- The front skin of a medical machine's control console. It must keep disinfectant out round the display and give a flush, wipeable face.
- Datum: the display's centre, x across and y up the panel.
- The display's glass is 37.6 x 67.6 mm, in an opening of 38 x 68 mm, with its face 0.5 mm below the lid's surface. At least 33 x 63 mm must stay visible.
- Ten keys stand in a column at x = -43, the first at y = 32, then every 12 mm downward. Their round stems are 7 mm thick at most and rise 0.6 mm above the lid's surface.
- The lid can be recessed 0.5 mm anywhere from x = -56 to 22.5 and from y = -86 to 70. Screw heads and rounded edges lie outside that.
- Only finger pressure acts on it. 400 a year.

A polyester film, 0.5 mm thick with its adhesive, fills the recess and lies flush with the lid, so its outer edge catches no cloth. PET stands up to common disinfectants. Printed digitally and cut from sheet by laser, it needs no tool.

The window is 34 x 64 mm, which leaves a 1.8 mm border on the glass all round. The film's adhesive seals there, directly on the display, so the joint between glass and lid is covered. The window is not an opening: the glass lies 0.5 mm below the film's face, and a cut edge would leave a step of that height all round, which catches cloth and dirt. So the film is clear and runs on over the display, flush with the rest. It is printed on its back all round the 34 x 64 mm and free of adhesive inside them; the laser cuts that piece out of the adhesive before it is laid on the film.

The keys must move, so the film does not cover them. Ten holes of 7.6 mm leave 0.3 mm round each stem. The film cannot seal these holes; that is left to the part that carries the keys.

The outline is 75 x 141 mm with 5 mm corners, centred at x = -15.5, y = -12.5. It takes in display and keys, with at least 3 mm of film beyond the lowest key hole, and stays inside the flat part of the lid.

CAD program (FreeCAD, mm):

```python
"""Console panel."""

import FreeCAD as App
import Part
from FreeCAD import Vector

PANEL_T = 0.5
KEY_X = -43
KEY_D = 7
KEY_PITCH = 12
KEY_FIRST = 32
KEY_COUNT = 10
KEYS = [(KEY_X, KEY_FIRST - k * KEY_PITCH) for k in range(KEY_COUNT)]
CONSOLE_PANEL = (75, 141)
CONSOLE_PANEL_AT = (-15.5, -12.5)

width, height = CONSOLE_PANEL
x, y = CONSOLE_PANEL_AT
panel = Part.makeBox(width, height, PANEL_T, Vector(x - width / 2, y - height / 2, 0))
corners = [e for e in panel.Edges if e.BoundBox.ZLength > PANEL_T / 2]
panel = panel.makeFillet(5, corners)

keys = [Part.makeCylinder(KEY_D / 2 + 0.3, PANEL_T + 2, Vector(kx, ky, -1)) for kx, ky in KEYS]

result = panel.cut(keys)
Part.show(result)
```
